This is the tank-side half of the longest hollow cooling fin in an oil radiator; a second half closes it at the fin's mid-plane. Measured from the axis of a level 88.9 mm header below, a second 88.9 mm header crosses 880 mm up and falls 15 mm in every 45 mm away from the tank. Their ports, 62 x 6 mm below and 60 x 6 mm above, lie along the mid-plane. Bracing rods of 8 mm pass at 265 and 475 mm up, 193 mm either side of centre. Support strips touch from below at 25 mm up, 164 to 194 mm out, and a stay is welded to one long edge at 190 mm. The fins stand at 45 mm pitch in outdoor air. Oil is at 1 bar, 2.5 bar in test. We need 1,000 a year, light in weight; 23 shorter lengths, in 15 mm steps, share its tools.

The fin must hold 2.5 bar yet pass heat and stay light, so I press it from 1.2 mm DC01 and tie the two halves together at many points. Ten flutes, 4.5 mm deep at 35 mm pitch, leave nine flat lands 6 mm wide for spot welds. Taken as a clamped strip, the wall between lands sees 0.25 x 35² / (2 x 1.2²) = 106 MPa in test; beside a spot it is higher.

The flutes run straight, so spacers in the die change only the length. The lands stop near both ends, which leaves a chamber that spreads oil from the port. A flat 10 mm rim takes the seam weld. Both ends rise to the headers as low gables. The saddles are trimmed edges, the upper one following the sloping pipe. Small ears stand 3 mm out from the long edges with half-round seats for the rods, which keeps those welds away from the oil space.

The part in CadQuery (millimetres):

```python
"""Back shell 01. Side 1 is a fin's front, -1 its back; they differ in the trim of the upper saddle."""

import math
import cadquery as cq

FINS, PITCH, STEP = 24, 45, 15  # each fin is one STEP shorter than the one before
WIDTH, TALLEST = 380, 815  # a fin's length counts from shoulder to shoulder
GABLE, SHOULDER, CORNER_R = 34, 30, 4  # both ends rise to the header between level shoulders
SHEET, DEPTH, RAMP = 1.2, 4.5, 25  # a half-shell's pressing; its shallow creases have no radius
SEAM, CHAMBER_R = 10, 16  # the welded rim, and the corners of the oil space
FLUTES, FLUTE_PITCH, LAND, LAND_END = 10, 35, 6, 40  # the shells touch on the lands, which take spot welds of 5.5 every 35
PIP_D, PIP_H, PIP_END = 14, 1.5, 30  # pressed pips: two rows on the outer face, elsewhere in the upper corners
PIPE_D = 88.9
LOW_OUT, TOP_OUT = 25, 40  # header centres beyond the shoulders
ROD_D = 8
EAR_W, EAR_H = 20, 3  # the rods lie half sunk in ears of the fins' edges, so that their seats stop short of the seam weld
LOWER_ROD, UPPER_ROD, SHORT_ROD = (240, range(FINS)), (450, range(FINS - 1)), (418, range(FINS - 2, FINS))  # height, fins
RUN = math.hypot(PITCH, STEP)  # fin to fin along the top header
CROWN = SHEET + DEPTH
OUTER_SHELL = (FINS - 1, 1)
ROD_Y = WIDTH / 2 + EAR_H


def fin_length(fin):
    return TALLEST - fin * STEP


def gabled(length):
    """The six corners of a fin without its shoulders."""
    drop = GABLE * SHOULDER / (WIDTH / 2 - SHOULDER)
    half = [(0, -GABLE), (WIDTH / 2, drop), (WIDTH / 2, length - drop)]
    return half + [(-x, length - y) for x, y in half]


def pips(length, outer):
    flutes = [(n - (FLUTES - 1) / 2) * FLUTE_PITCH for n in range(FLUTES)]
    if outer:
        return [(x, y) for x in flutes if abs(x) > PIPE_D / 2 for y in (PIP_END, length - PIP_END)]
    return [(x, length - PIP_END) for x in (flutes[0], flutes[-1])]


def fin_form(length, outer, lift):
    """A block whose top is a half-shell's oil side (lift 0) or air side (lift SHEET)."""
    spread = lift * math.tan(math.radians(RAMP / 2))
    flank = DEPTH / math.tan(math.radians(RAMP))
    block = cq.Workplane("XY", origin=(0, length / 2, lift - 40)).box(
        WIDTH + 80, length + 2 * GABLE + 80, 40, centered=(True, True, False)
    )
    base = cq.Workplane("XY", origin=(0, 0, lift))
    rim = base.polyline(gabled(length)).close().offset2D(spread - SEAM, "intersection").val()
    rim = rim.fillet2D(CHAMBER_R + spread, rim.Vertices())
    chamber = (
        cq.Workplane("XY", origin=(0, 0, lift))
        .add(rim)
        .toPending()
        .extrude(DEPTH, taper=90 - RAMP)
    )
    land = LAND + 2 * (flank - spread)
    chamber = (  # lands between the flutes
        chamber.copyWorkplane(cq.Workplane("XY", origin=(0, length / 2, lift + DEPTH)))
        .rarray(FLUTE_PITCH, 1, FLUTES - 1, 1)
        .slot2D(length - 2 * LAND_END + land, land, 90)
        .cutBlind(-DEPTH, taper=90 - RAMP)
    )
    chamber = (
        chamber.copyWorkplane(cq.Workplane("XY", origin=(0, 0, lift + DEPTH)))
        .pushPoints(pips(length, outer))
        .circle(PIP_D / 2 + spread)
        .extrude(PIP_H, taper=90 - RAMP)
    )
    return block.union(chamber)


def pressing(fin, outer):
    """A half-shell with its lower saddle: x across, y up from the lower shoulders, z out from the seam."""
    length = fin_length(fin)
    seats = [(0, height) for height, fins in (LOWER_ROD, UPPER_ROD, SHORT_ROD) if fin in fins]
    air, oil = fin_form(length, outer, SHEET), fin_form(length, outer, 0)
    ears = (
        cq.Workplane("XY")
        .pushPoints(seats)
        .rect(2 * ROD_Y, EAR_W)
        .extrude(2 * CROWN)
        .edges("|Z")
        .fillet(CORNER_R)
    )
    rods = (
        cq.Workplane("XY")
        .pushPoints([(x, y) for _, y in seats for x in (-ROD_Y, ROD_Y)])
        .circle(ROD_D / 2)
        .extrude(2 * CROWN)
    )
    header = cq.Workplane("XY").center(0, -LOW_OUT).circle(PIPE_D / 2).extrude(2 * CROWN)
    return (
        cq.Workplane("XY", origin=(0, length / 2, 0))
        .rect(WIDTH, length)
        .extrude(2 * CROWN)
        .edges("|Z")
        .fillet(CORNER_R)
        .union(cq.Workplane("XY").polyline(gabled(length)).close().extrude(2 * CROWN))
        .cut(header)
        .union(ears)
        .cut(rods)
        .intersect(air)
        .cut(oil)
    )


def saddle(side):
    """The trimmed edge on which the sloping header lies, from the upper shoulders: deepest in a front shell's crown."""
    gable, points = math.atan2(GABLE, WIDTH / 2 - SHOULDER), []
    for x in range(-44, 45, 2):
        y = on_seam = TOP_OUT - math.sqrt(PIPE_D**2 / 4 - x**2) * RUN / PITCH
        for _ in range(3):  # the edge climbs the chamber's ramp
            past_seam = (GABLE - y) * math.cos(gable) - abs(x) * math.sin(gable) - SEAM
            raised = min(max(past_seam * math.tan(math.radians(RAMP)), 0), DEPTH)
            y = on_seam - side * (raised + SHEET * (side > 0)) * STEP / PITCH
        points.append((x, y))
    return points


fin = 0
side = -1

pressed, edge = pressing(fin, (fin, side) == OUTER_SHELL), saddle(side)
trim = (
    cq.Workplane("XY", origin=(0, fin_length(fin), 0))
    .spline(edge)
    .lineTo(0, TOP_OUT)
    .close()
    .extrude(2 * CROWN)
)

result = pressed.cut(trim)
```
